This piece is both the housing and the fixed internal gear of a gearhead's last stage. Its rear joint is z = 0, +z forward; its front joint is at z = 29.

Three planets of 24 teeth (module 0.6, 20 degrees, straight) orbit at 14.4 mm radius. They are 11.8 mm wide, centred at z = 3.5, and push 250 N each on the ring's teeth. The carrier between them is 41 mm across.

Behind is a housing with a recess 49 mm across and 4 deep. In front is a flange with a 48.96 mm spigot 3.8 long, and behind that a 46 mm hub reaching back to z = 15.5. Both neighbours are 60 mm square. M4 screws come from both ends at (15, 24) and its quarter turns, and reach 7.5 mm in.

M5 screws with 9 mm washers seat on the flange's rear face, on a 47.14 mm square, and must be reached from behind. Grease stays inside, sealed at the rear by a 47 × 1 O-ring. 1,000 a year.

A separate gear in a softer housing would need two walls, and the M4 threads start less than 4 mm outside the tooth roots. So I cut the 72 teeth straight into the housing, in stainless 420 whose teeth can be hardened and whose outside needs no paint.

It is turned from hollow bar, and the teeth are broached. They run from the end of the rear spigot to z = 12, which covers the planets with room at both ends. Beyond them the bore opens to 47 mm, wider than the 44.7 mm root circle, so the broach runs out freely and the flange's hub fits.

The spigot and the front recess are ground, since they centre the gearhead. The M4 holes are drilled 11.1 mm from each end and leave 6.8 mm of metal between them. At each corner a flute with a 5 mm radius just clears the 9 mm washer and lets a key in from the side.

The model, in FreeCAD:

```python
"""Output ring."""

import math
import FreeCAD as App
import Part
from FreeCAD import Vector

EDGE = 0.3                      # broken edges
LEAD_IN = 0.5
SLIDE_FIT = 0.04                # comes off spigots
PITCH = {2: 0.4, 2.5: 0.45, 3: 0.5, 4: 0.7, 5: 0.8, 10: 1.0}
FRAME = 60
BODY_D = 68.5
OUTPUT_RING_L = 29
FLUTE_AT, FLUTE_R = 18.9, 5     # clear an M5 or No. 10 mounting screw with a washer of 9
RECESS_D, RECESS_L, SPIGOT_L = 49, 4, 3.8
SPIGOT_D = RECESS_D - SLIDE_FIT
JOINT_GROOVE_D, JOINT_GROOVE_W, JOINT_GROOVE_AT = 47.4, 1.5, 1
TIE_AT = (15, 24)                                   # four M4 screws from each end
TIE_THREAD_L = 9
MODULE, PRESSURE_ANGLE = 0.6, 20
THINNING = 0.02                     # of each tooth: 12 minutes of backlash at the output
RING_TEETH, RING_ADDENDUM = 72, 0.9
RING_BORE = MODULE * (RING_TEETH - 2 * RING_ADDENDUM)
RING_TEETH_TO, RING_RELIEF_D = 12, 47               # teeth end this far ahead of the rear joint

ORIGIN, AXIS = Vector(0, 0, 0), Vector(0, 0, 1)


def polar(r, degrees):
    return r * math.cos(math.radians(degrees)), r * math.sin(math.radians(degrees))


def quarters(x, y):
    """A point and its three turns about the axis."""
    return [(x, y), (-y, x), (-x, -y), (y, -x)]


def stepped(z, *steps, bore=False):
    """Points (diameter, z) of a shaft or bore that starts at z. A step is (diameter, end) or (diameter, end, chamfer);
    the chamfer breaks the corners of that step which stand out."""
    points, way = [], 1 if bore else -1
    for k, (d, end, *edge) in enumerate(steps):
        edge = edge[0] if edge else EDGE
        before, after = (not 0 <= n < len(steps) or way * (steps[n][0] - d) > 2 * edge for n in (k - 1, k + 1))
        points += [(d + 2 * way * edge, z), (d, z + edge)] if before and edge else [(d, z)]
        points += [(d, end - edge), (d + 2 * way * edge, end)] if after and edge else [(d, end)]
        z = end
    return points


def half_section(outside, inside):
    """The face that is revolved, between two profiles that both run toward +z."""
    points = [Vector(d / 2, 0, z) for d, z in outside + inside[::-1]]
    return Part.Face(Part.makePolygon(points + points[:1]))


def band(d0, d1, z0, z1):
    """The half section of a plain ring or a groove."""
    return half_section([(d1, z0), (d1, z1)], [(d0, z0), (d0, z1)])


def rim_edges(part, z):
    """The outer edges of the largest face at z."""
    return max((f for f in part.Faces if abs(f.CenterOfMass.z - z) < 1e-4), key=lambda f: f.Area).OuterWire.Edges


def gap_half_angle(teeth, r, internal=False):
    """Half the angle of the gap between two involute teeth, at radius r."""
    pitch_r, involute = MODULE * teeth / 2, lambda a: math.tan(a) - a
    base_r = pitch_r * math.cos(math.radians(PRESSURE_ANGLE))
    opening = involute(math.acos(min(base_r / r, 1))) - involute(math.radians(PRESSURE_ANGLE))
    return math.degrees((math.pi * MODULE / 2 + THINNING) / (2 * pitch_r) + (-opening if internal else opening))


def tooth_gaps(teeth, z, first=None, internal=False):
    """All gaps of a gear. The first lies at that angle; if none is given, a tooth points along X."""
    pitch_r = MODULE * teeth / 2
    root, tip = (pitch_r + way * MODULE * (-1 if internal else 1) for way in (-1.25, 1.15))
    start = root if internal else max(root, pitch_r * math.cos(math.radians(PRESSURE_ANGLE)))
    middle = (2 * start + tip) / 3

    def at(r, side):
        return Vector(*polar(r, side * gap_half_angle(teeth, r, internal)), z)

    edges = [Part.Arc(at(start, 1), at(middle, 1), at(tip, 1)).toShape(),
             Part.makeLine(at(tip, 1), at(tip, -1)),
             Part.Arc(at(tip, -1), at(middle, -1), at(start, -1)).toShape()]
    if start != root:
        edges.append(Part.makeLine(at(start, -1), at(root, -1)))
    edges.append(Part.makeLine(at(root, -1), at(root, 1)))
    if start != root:
        edges.append(Part.makeLine(at(root, 1), at(start, 1)))
    gap = Part.Face(Part.Wire(edges))
    first = 180 / teeth if first is None else first
    return [gap.rotated(ORIGIN, AXIS, first + k * 360 / teeth) for k in range(teeth)]


TIES = quarters(*TIE_AT)


def joint_groove(root_z, way):
    """The O-ring groove (diameter, from, to) of a spigot that stands on root_z and points that way."""
    return (JOINT_GROOVE_D, *sorted(root_z + way * (JOINT_GROOVE_AT + w) for w in (0, JOINT_GROOVE_W)))


def drill_depth(thread, length):
    """Tapped holes are drilled three pitches deeper than their thread."""
    return length + 3 * PITCH[thread]


OUTPUT_RING_OUTSIDE = stepped(-SPIGOT_L, (SPIGOT_D, 0, LEAD_IN), (BODY_D, OUTPUT_RING_L, 0))
OUTPUT_RING_INSIDE = stepped(-SPIGOT_L, (RING_BORE, RING_TEETH_TO, 0), (RING_RELIEF_D, OUTPUT_RING_L - RECESS_L),
                             (RECESS_D, OUTPUT_RING_L, LEAD_IN), bore=True)

ring = half_section(OUTPUT_RING_OUTSIDE, OUTPUT_RING_INSIDE).revolve(ORIGIN, AXIS, 360)

# four flats, and the flutes that clear the mounting screws
ring = ring.common(Part.makeBox(FRAME, FRAME, 2 * FRAME, Vector(-FRAME / 2, -FRAME / 2, -FRAME)))
flute = Part.makeBox(FRAME / 2, FRAME / 2, OUTPUT_RING_L, Vector(FLUTE_AT, FLUTE_AT, 0))
flute = flute.makeFillet(FLUTE_R, [e for e in flute.Edges if abs(e.CenterOfMass.z - OUTPUT_RING_L / 2) < 1e-4])
ring = ring.cut([flute.rotated(ORIGIN, AXIS, angle) for angle in (0, 90, 180, 270)])
ring = ring.makeChamfer(EDGE, rim_edges(ring, 0) + rim_edges(ring, OUTPUT_RING_L))

d, z0, z1 = joint_groove(0, -1)
ring = ring.cut(band(d, RECESS_D, z0, z1).revolve(ORIGIN, AXIS, 360))

for z, way in ((0, 1), (OUTPUT_RING_L, -1)):
    for d, depth in ((4, TIE_THREAD_L), (4 - PITCH[4], drill_depth(4, TIE_THREAD_L))):
        ring = ring.cut([Part.makeCylinder(d / 2, depth, Vector(x, y, z), Vector(0, 0, way)) for x, y in TIES])

gaps = tooth_gaps(RING_TEETH, -SPIGOT_L, 0, internal=True)
ring = ring.cut([gap.extrude(Vector(0, 0, OUTPUT_RING_L)) for gap in gaps])

result = ring
Part.show(result)
```
